Close the electrical gap between a plastic-fronted disk tray and its metal bay, and let the disk's cooling air through. Datum: front face, centre plane, mid-height.

The bay is 108.4 mm wide, with its roof 13.95 ±0.2 up and its floor 13.05 down. Contact is needed on all four sides, with at most 50 N on the roof. Air openings may be 6 mm across at most.

The tray's head ends 51.5 back. Its top has a bed 11.6 up, from 34 back, with guides 12 up over the first 3.3 mm. The bed reaches 48.4 left and right there and widens to 50.6 by 39.5 back; a key stands on it, 23.9 to 27.1 right and back to 36.2. Underneath is a groove 37.4 to 42.4 back, 1.25 deep. The head's sides are 54 out, with two beds in each, 53.5 out, from 38.5 back, 2.3 to 10.7 up and down. The rails' feet clamp against the rear face. Through that face pass four 5 mm spigots (44.5 left and right, 8 up and down), two lugs 3.6 x 1.5 (37.5 left and right, 11.35 up) and two light guides 1.6 x 2.2 (51.3 right, 7.7 up and down).

It must survive 200 insertions without set. Make 200,000 a year.

One piece can do all of this if it is thin and springy: 0.1 mm stainless 301, rolled spring-hard, from a progressive die. It wraps round the head's rear end.

The rear wall has 78 hexagons, 4.4 mm across flats and 4.9 over their rounded corners, with webs of 0.5 mm. Holes of 5.1 mm fit the spigots, which locate the strip.

From the wall's top an arch runs forward, its crest 14.7 mm up, so with the flange on the floor the roof flattens it by 0.6 to 1.0 mm. Eleven slots cut it into twelve bands that follow an uneven roof one by one. Its front edge lies free under the guides, because an arch held at both ends couldn't flatten. I estimate 24 to 48 N, to be tested. Flattened by 1.0 mm, the arch is bent to about 900 MPa, so to take no set the strip needs a yield point of 1200 MPa or more.

Below, a flange lies on the bay's floor, with its edge turned up into the groove so that it can't catch. Two fingers a side reach 109.7 mm over their crests and give 0.65 mm each.

The part in FreeCAD (millimetres):

```python
"""EMI spring."""

import FreeCAD as App
import Part
from FreeCAD import Vector
from math import cos, radians, sin, tan

PLAY = 0.2
WIDTH, HEIGHT, HEAD_DEPTH = 108, 26.1, 51.5
SIDE = WIDTH / 2
TOP = HEIGHT / 2
BED_FRONT = 34
BED_Z = 11.6
SIDE_BED_X = 53.5
TAB_END = 37.3
POST_X = 37.5
LUG_WIDTH = 3.6
LUG_Z = (10.6, 12.1)
BOSS_X = 44.5
BOSS_Z = 8
SPIGOT_D = 5
SPIGOT_PLAY = 0.1
EMI_T, EMI_R, CREST_R = 0.1, 0.6, 3
EMI_SIDE, EMI_TIP_SIDE, EMI_SHOULDER = 49.7, 48, (38.2, 40)
EMI_WALL_Y, EMI_LOW, EMI_FOOT = HEAD_DEPTH + EMI_T / 2, -TOP - EMI_T / 2, BED_Z + EMI_T / 2
EMI_PATH = [(39.6, EMI_LOW + 1), (42, EMI_LOW), (EMI_WALL_Y, EMI_LOW), (EMI_WALL_Y, 13), (44.7, 14.8), (37.7, EMI_FOOT), (35.6, EMI_FOOT)]
EMI_RADII = [EMI_R, EMI_R, EMI_R, CREST_R, EMI_R]
EMI_WALL_SIDE, EMI_WALL_TOP = 52.8, 12.2
SIDE_FINGER = [(EMI_WALL_SIDE, EMI_WALL_Y), (53.9, EMI_WALL_Y), (54.85, 45.5), (SIDE_BED_X + EMI_T / 2, 39.3)]  # two a side close the gap to the bay's walls
SIDE_FINGER_Z, SIDE_FINGER_RADII = (2.5, 10.5), [0.8, CREST_R]
SLOT_COUNT, SLOT_PITCH, SLOT_WIDTH, SLOT_Y = 11, 8.4, 0.9, (39.7, 50.3)
KEY_NOTCH = (23.7, 31.4)
RAIL_GAP = 102.2
LEFT_RAIL = 2.3
INNER = {-1: LEFT_RAIL - SIDE, 1: LEFT_RAIL - SIDE + RAIL_GAP}
LIGHT_X = (INNER[1], 52.1)
LIGHT_HIGH = 2.2
LIGHT_Z = 7.7
VENT, VENT_R, VENT_PITCH, VENT_ROWS = 4.4, 0.6, 4.9, (14, 15, 20, 15, 14)
VENTS = [((k - (count - 1) / 2) * VENT_PITCH, (row - 2) * VENT_PITCH * cos(radians(30))) for row, count in enumerate(VENT_ROWS) for k in range(count)]
WALL_HOLES = [(x - LUG_WIDTH / 2 - PLAY, x + LUG_WIDTH / 2 + PLAY, LUG_Z[0] - PLAY, LUG_Z[1] + PLAY) for x in (-POST_X, POST_X)]
WALL_HOLES += [(LIGHT_X[0] - PLAY, LIGHT_X[1] + PLAY, z - LIGHT_HIGH / 2 - PLAY, z + LIGHT_HIGH / 2 + PLAY) for z in (-LIGHT_Z, LIGHT_Z)]
SCREWS = [(x, z) for x in (-BOSS_X, BOSS_X) for z in (-BOSS_Z, BOSS_Z)]


def band_side(points, radii, shift):
    """One long side of a band: its first point, three points for each bend, its last point."""
    points = [Vector(x, y, 0) for x, y in points]

    def end(p, a, b):
        along = (b - a).normalize()
        return p + Vector(-along.y, along.x, 0) * shift

    side = [end(points[0], points[0], points[1])]
    for a, p, b, r in zip(points, points[1:], points[2:], radii):
        u, v = (a - p).normalize(), (b - p).normalize()
        half = u.getAngle(v) / 2
        inward = (u + v).normalize()
        centre = p + inward * (r / sin(half))
        left_turn = u.cross(v).z < 0
        scale = 1 - shift / r if left_turn else 1 + shift / r
        for q in (p + u * (r / tan(half)), centre - inward * r, p + v * (r / tan(half))):
            side.append(centre + (q - centre) * scale)
    side.append(end(points[-1], points[-2], points[-1]))
    return side


def band(points, radii, width):
    """A strip of even width along a line with round bends."""
    left = band_side(points, radii, width / 2)
    right = band_side(points, radii, -width / 2)[::-1]
    edges = []
    for side, other in ((left, right), (right, left)):
        for k in range(0, len(side) - 1, 3):
            edges.append(Part.LineSegment(side[k], side[k + 1]).toShape())
            if k + 3 < len(side):
                edges.append(Part.Arc(side[k + 1], side[k + 2], side[k + 3]).toShape())
        edges.append(Part.LineSegment(side[-1], other[0]).toShape())
    return Part.Face(Part.Wire(edges))


def round_along_y(solid, radius):
    """Fillet the edges that run along Y."""
    edges = [e for e in solid.Edges if abs(e.tangentAt(e.FirstParameter).y) > 0.99]
    return solid.makeFillet(radius, edges)


# side fingers
finger = band(SIDE_FINGER, [r + EMI_T / 2 for r in SIDE_FINGER_RADII], EMI_T)
finger.translate(Vector(0, 0, SIDE_FINGER_Z[0]))
finger = finger.extrude(Vector(0, 0, SIDE_FINGER_Z[1] - SIDE_FINGER_Z[0]))
fingers = [finger, finger.mirror(Vector(0, 0, 0), Vector(1, 0, 0))]
fingers += [f.mirror(Vector(0, 0, 0), Vector(0, 0, 1)) for f in fingers]

# the profile's x and y run along Y and Z
arch = band(EMI_PATH, [r + EMI_T / 2 for r in EMI_RADII], EMI_T)
arch.Placement = App.Placement(Vector(-EMI_SIDE, 0, 0), App.Rotation(Vector(1, 1, 1), 120))
arch = arch.extrude(Vector(2 * EMI_SIDE, 0, 0))

wall = Part.makeBox(2 * EMI_WALL_SIDE, EMI_T, 2 * EMI_WALL_TOP, Vector(-EMI_WALL_SIDE, EMI_WALL_Y - EMI_T / 2, -EMI_WALL_TOP))
spring = wall.multiFuse(fingers + [arch]).removeSplitter()

slot_r = SLOT_WIDTH / 2
y0, y1 = SLOT_Y[0] + slot_r, SLOT_Y[1] - slot_r
slot = Part.Face(Part.Wire([
    Part.Arc(Vector(slot_r, y1, 0), Vector(0, SLOT_Y[1], 0), Vector(-slot_r, y1, 0)).toShape(),
    Part.LineSegment(Vector(-slot_r, y1, 0), Vector(-slot_r, y0, 0)).toShape(),
    Part.Arc(Vector(-slot_r, y0, 0), Vector(0, SLOT_Y[0], 0), Vector(slot_r, y0, 0)).toShape(),
    Part.LineSegment(Vector(slot_r, y0, 0), Vector(slot_r, y1, 0)).toShape(),
])).extrude(Vector(0, 0, HEIGHT))
slots = [slot.translated(Vector((k - (SLOT_COUNT - 1) / 2) * SLOT_PITCH, 0, 0)) for k in range(SLOT_COUNT)]
key_notch = Part.makeBox(KEY_NOTCH[1] - KEY_NOTCH[0], TAB_END - BED_FRONT, HEIGHT, Vector(KEY_NOTCH[0], BED_FRONT, 0))
spring = spring.cut(slots + [key_notch])
for side in (-1, 1):
    corner = [Vector(side * x, y, 0) for x, y in [(EMI_TIP_SIDE, BED_FRONT), (EMI_TIP_SIDE, EMI_SHOULDER[0]), (EMI_SIDE, EMI_SHOULDER[1]), (EMI_SIDE, BED_FRONT)]]
    spring = spring.cut(Part.Face(Part.makePolygon(corner + corner[:1])).extrude(Vector(0, 0, HEIGHT)))

# the vent wall
cut_y = EMI_WALL_Y - EMI_T
vent_corner = VENT / 2 / cos(radians(30))
hexagon = [Vector(vent_corner * cos(radians(a)), cut_y, vent_corner * sin(radians(a))) for a in range(30, 390, 60)]
vent = Part.Face(Part.makePolygon(hexagon + hexagon[:1])).extrude(Vector(0, 2 * EMI_T, 0))
vent = round_along_y(vent, VENT_R)
vents = [vent.translated(Vector(x, 0, z)) for x, z in VENTS]
screws = [
    Part.makeCylinder((SPIGOT_D + SPIGOT_PLAY) / 2, 2 * EMI_T, Vector(x, cut_y, z), Vector(0, 1, 0))
    for x, z in SCREWS
]
holes = [
    round_along_y(Part.makeBox(x1 - x0, 2 * EMI_T, z1 - z0, Vector(x0, cut_y, z0)), PLAY)
    for x0, x1, z0, z1 in WALL_HOLES
]
spring = spring.cut(vents + screws + holes)

result = spring.removeSplitter()
Part.show(result)
```
